- Upright shaft in a robot's wrist that turns the tool.
- Datum: the bend axis; all levels are below it.
- At the top it carries a bought mitre gear: 10 mm bore, from 9 to 19 mm, held by a 3 mm cross pin at 16 mm.
- Two ball bearings 12 × 24 × 6 lie at 19 to 25 mm and at 64 to 70 mm, with a spacer between their inner rings.
- At the bottom it drives a ring gear of 77 teeth, module 1, at 47 mm centres. The ring is split: a fixed half from 86.5 to 93 mm and a sprung half from 83 to 86.5 mm.
- It enters from above through a 21 mm bore.
- The tool needs 15 N m at peak, and the springs add 2.3 N m; up to 650 rpm, in grease.
- 400 a year.

Centres of 47 mm leave 94 − 77 = 17 teeth, 19 mm over the tips, which pass the 21 mm bore. A separate pinion of that size would have little wall left round a 12 mm shaft, so I cut the teeth on the shaft itself.

At peak the shaft carries 15 × 17 / 77 = 3.3 N m, or 390 N at the teeth; the springs add 60 N. The fixed half is only 6.5 mm wide, so the teeth see 450 / (6.5 × 0.30) ≈ 230 MPa. That asks for case-hardened 16MnCr5. The blank is turned, then hobbed and hardened, and the seats are ground.

The teeth run from 82.5 to 93 mm and cover both halves of the ring. A 14 mm collar above them ends in the shoulder for the lower bearing. It is thinner than the tooth roots, so the hob runs out freely. One 12 mm seat serves both bearings and the spacer. The top steps down to 9.96 mm for the mitre gear, with a 3 mm hole for its pin.

The model, in CadQuery:

```python
"""Pinion shaft."""

import math
import cadquery as cq

FIT = 0.04  # comes off a spigot that centres in a bore
BEARING_FIT = 0.01  # interference under a bearing's ring
LEAD = 0.5


def polar(r, angle):
    return r * math.cos(math.radians(angle)), r * math.sin(math.radians(angle))


POST_BEARING = (12, 24, 6)
BACKLASH = 0.05  # the hob takes this share of the module off every tooth: 0.05 mm here, or 0.1 a pair
POST_PINION = 17
RING_MODULE = 1
MITRE_BACK = 19
MITRE_BORE = 10
MITRE_HUB = 19
MITRE_PIN = 16
GEAR_TOP = -83
GEAR_UNDER = -93
POST_SHOULDER = -70


def involute(module, teeth, radius, thinner=BACKLASH):
    """Half a tooth's angle at a radius, in degrees."""
    base = module * teeth / 2 * math.cos(math.radians(20))
    roll = lambda r: math.tan(math.acos(base / r)) - math.acos(base / r)
    return math.degrees((math.pi / 2 - thinner) / teeth + roll(module * teeth / 2) - roll(max(radius, base)))


def tooth_gap(module, teeth, start, end):
    """The gap after the tooth that points along +x."""
    pitch, step = module * teeth / 2, 360 / teeth
    root, tip = pitch - 1.25 * module, pitch + module + 0.3
    low = max(pitch * math.cos(math.radians(20)), root + 0.4 * module)
    flank = [(r, involute(module, teeth, r)) for r in (low, (low + tip) / 2, tip)]
    foot = (root, flank[0][1] + math.degrees(0.2 * module / root))
    left = [polar(r, a) for r, a in (foot, *flank)]
    right = [polar(r, step - a) for r, a in (foot, *flank)]
    return (
        cq.Workplane("XY", origin=(0, 0, start - 0.1))
        .moveTo(*left[0])
        .lineTo(*left[1])
        .threePointArc(left[2], left[3])
        .lineTo(*right[3])
        .threePointArc(right[2], right[1])
        .lineTo(*right[0])
        .close()
        .extrude(end - start + 0.2)
    )


def tip_radius(module, teeth):
    return module * (teeth / 2 + 1)


def seat_of(bearing):
    return (bearing[0] + BEARING_FIT) / 2


POST_PINION_R, MITRE_END = tip_radius(RING_MODULE, POST_PINION), 9
GEAR_END = GEAR_TOP + 0.5
SEAT_END = -MITRE_BACK - 0.2
MITRE_PIN_D = 3

# pinion
pinion = (
    cq.Workplane("XY", origin=(0, 0, GEAR_UNDER))
    .circle(POST_PINION_R)
    .extrude(GEAR_END - GEAR_UNDER)
    .edges("%CIRCLE")
    .chamfer(0.3)
)
gap = tooth_gap(RING_MODULE, POST_PINION, GEAR_UNDER, GEAR_END)
for k in range(POST_PINION):
    pinion = pinion.cut(gap.rotate((0, 0, 0), (0, 0, 1), 360 * k / POST_PINION))

# shoulder, bearing seat and the spigot for the mitre gear
shaft = (
    cq.Workplane("XY", origin=(0, 0, GEAR_END))
    .circle(7)
    .extrude(POST_SHOULDER - GEAR_END)
    .faces(">Z")
    .workplane()
    .circle(seat_of(POST_BEARING))
    .extrude(SEAT_END - POST_SHOULDER)
    .faces(">Z")
    .edges()
    .chamfer(0.3)
    .faces(">Z")
    .workplane()
    .circle((MITRE_BORE - FIT) / 2)
    .extrude(-MITRE_END - SEAT_END)
    .faces(">Z")
    .edges()
    .chamfer(LEAD)
)

# cross hole for the mitre gear's pin
pin_hole = (
    cq.Workplane("XZ", origin=(0, 0, -MITRE_PIN))
    .circle(MITRE_PIN_D / 2)
    .extrude(MITRE_HUB / 2, both=True)
)

result = pinion.union(shaft).cut(pin_hole)
```
